Design the piece that joins a cart's push bar to its shelf, one at each end of the bar. Take the bar's axis as datum: the bar is a Ø25 steel tube with a 2 mm wall, and its end face is flush with the outer side of the shelf's steel rim. That rim ends 35 mm in front of the axis and runs forward from there, between 19 and 56 mm below it. The joint is permanent. Somebody leaning on the bar puts 400 N downward on each piece. Hands pass close by, and we need 600 a year.

Rim and tube end lie in one plane, so a flat plate can lie against both. I cut it by laser from 4 mm S235, which welds to both neighbours and needs no bend.

The plate overlaps the rim for 80 mm and rises to the bar. Where the rim ends, it is about 52 mm deep, with a section modulus of 4 × 52² / 6 = 1,800 mm³. The bending stress is 400 × 35 / 1,800 = 8 MPa, so the plate is thick for handling and welding rather than for strength.

The rear corner is rounded at 17 mm for the hands. The rounding's centre lies about 6 mm in front of the bar's axis, so the tube stands about 1 mm past the plate at its rearmost point. The weld there has to be dressed smooth.

The part in CadQuery (millimetres):

```python
"""Grip cheek. Drawn in the cart's side view, about the grip's axis."""

import cadquery as cq

RIM_H = 40
SHELF_Z = 860
POST_Y = 900
GRIP_Y = 985
GRIP_Z = 876
CHEEK_T = 4

y, z = POST_Y - GRIP_Y, SHELF_Z - GRIP_Z
result = (
    cq.Workplane("XY")
    .polyline([
        (y - 30, z - 6),
        (y - 30, z - RIM_H + 4),
        (y + 14, z - RIM_H - 20),
        (y + 26, z - RIM_H - 20),
        (36, 17),
        (-22, 17),
        (y + 34, z - 6),
    ])
    .close()
    .extrude(CHEEK_T)
    .edges("|Z and >X")
    .fillet(17)
)
```
